A plastic tank's neck rises through a cover that climbs 8° from front to rear. Water spilt on the cover must not run down the gap between them.

Measured from the neck's centre line, at the cover's underside:
- The neck is 231.8 mm square in level section, with corners of about 93 mm radius. It widens downward by 1.5° a side. The moulded tank's shrinkage scatters: each side of the neck may stand up to 1.3 mm further in or out.
- The cover's opening is 238 mm wide and 240 mm along the slope, with 96 mm corners. Its underside is flat and free for at least 12 mm round the opening.
- The cover is lowered over the neck at assembly and lifted off for repairs.
- Splashes; the cover is 6 mm thick round the opening, so up to 6 mm of water stands on the seal at the front. Detergent, 5 to 40 °C.
- 400 a year.

A flat ring that grips the neck all round is enough against splashes and 6 mm of water. I cut it from 1 mm EPDM, which stands water and detergent, on a steel-rule die.

The ring lies in the cover's slope, and a sloping plane cuts the neck longer than it is wide: 231.8 / cos 8° = 234.1 mm. So the hole is 226 mm wide and 228.2 mm long, with 90 mm corners, which leaves about 2.9 mm of stretch at each side. Because the neck widens downward, the front gets about 3.4 mm and the rear only 2.5. A plain square hole would grip at the flanks and pull harder at front and rear.

The scatter of the neck sets the hole's size. Where the neck's sides stand 1.3 mm further in, the rear keeps 2.5 - 1.3 = 1.2 mm of stretch, the sides 1.6 mm and the front, where water stands, 2 mm. A hole with only 0.5 mm of stretch at the sides would leave the lip clear of that neck by 1.2 mm at the rear, 0.8 mm at the sides and 0.4 mm at the front.

Outside, the ring is 258 mm square with 106 mm corners. That gives a land of 10 mm at the sides and 9 mm at front and rear, to be bonded under the cover. The free lip is 6 mm wide. It bridges the gap of about 3 mm and folds up as the cover goes down, so that water standing on it presses it against the neck.

The weak spot is the front of a large neck, where the gap comes down to about 1 mm. A 3 mm lip has no room to fold up there, and the 1 mm sheet only just has. This must be tested on moulded tanks.

CAD program (CadQuery, mm):

```python
"""Neck seal. A rubber ring under the sloping cover; its lip is stretched round the tank's neck.

Drawn flat. The origin is on the neck's centre line at half the ring's thickness, 0.5 mm below the cover's underside;
y points up the slope, to the rear, and z up through the cover.
"""

import math
import cadquery as cq

COLLAR_RISE = 8
NECK_W = 230
NECK_CORNER = 92
APRON_T = 1  # folds up between a large neck and the cover
APRON_W = 13
APRON_GRIP = 3  # still stretches round a neck whose sides stand 1.3 further in


def neck_plan(grow, tilt=0):
    """The rim of the tank's neck, that much larger on every side, as a plane of that tilt cuts it."""
    width = NECK_W + 2 * grow
    return (
        cq.Sketch()
        .rect(width, width / math.cos(math.radians(tilt)))
        .vertices()
        .fillet(NECK_CORNER + grow)
        .reset()
    )


opening = (
    cq.Workplane("XY")
    .placeSketch(neck_plan(1 - APRON_GRIP, COLLAR_RISE))
    .extrude(APRON_T, both=True)
)

ring = (
    cq.Workplane("XY")
    .placeSketch(neck_plan(1 + APRON_W))
    .extrude(APRON_T / 2, both=True)
    .cut(opening)
)

result = ring
```
